A bench press stands on two crosswise bars, each with a rubber foot near either end. Design the bar.

- It crosses under two upright steel plates, 4.76 mm thick, with inner faces 66 mm either side of the middle. Each has a notch 38.2 mm wide and 2 mm deep in its lower edge for the bar's top.
- Feet sit 120 mm either side of the middle. Each has an M5 stud 7.5 mm long on an 18 mm steel seating plate, and a 24 mm neck below it.
- Below its neck the foot's rubber skirt widens, to 38 mm across at 13 mm below the top of the seating plate; stay clear of it.
- Worst load: the user pulls the lever down and nearly everything rests on the front bar, 250 N up at each foot.
- Dry indoor bench. 4,000 a year.

Each foot pushes up 49 mm outside the nearest plate, so the bar sees 250 × 49 = 12.3 Nm there. A flat strip 38 mm wide in 2.28 mm sheet would reach about 370 MPa and yield in S235. Folding both edges down makes a channel 12 mm deep, and the stress drops to about 76 MPa.

The channel is 38 mm wide to drop into the notches, and 280 mm long, which leaves 20 mm beyond each foot's centre. Its flanges reach 9.7 mm below the foot's seat, clear of the rubber skirt, and the 33 mm between them takes the 24 mm neck.

Two 5.5 mm holes pass the studs and leave about 5 mm of thread above the sheet for a nut. The bar is laser cut, folded with an inside radius equal to its thickness, welded into the notches and powder coated.

CAD program (FreeCAD, mm):

```python
"""Foot bar."""

import FreeCAD as App
import Part
from FreeCAD import Vector

SHEET = 2.28
CLEAR = {3: 3.4, 4: 4.5, 5: 5.5, 6: 6.6, 8: 9}  # ISO 273 clearance holes
FOOT_Y = 120
BAR_W = 38
BAR_H = 12
BAR_L = 280


def rounded_bar(width, height, top, radius):
    """A bar along Y, its top at z = top, with rounded long top edges."""
    box = Part.makeBox(width, BAR_L, height, Vector(-width / 2, -BAR_L / 2, top - height))
    edges = [
        e for e in box.Edges
        if e.BoundBox.ZMin > top - 0.01 and e.BoundBox.YLength > BAR_L / 2
    ]
    return box.makeFillet(radius, edges)


bar = rounded_bar(BAR_W, BAR_H, 0, 2 * SHEET).cut(
    rounded_bar(BAR_W - 2 * SHEET, BAR_H - SHEET, -SHEET, SHEET)
)
for y in (-FOOT_Y, FOOT_Y):
    bar = bar.cut(Part.makeCylinder(CLEAR[5] / 2, BAR_H, Vector(0, y, -BAR_H)))

result = bar
Part.show(result)
```
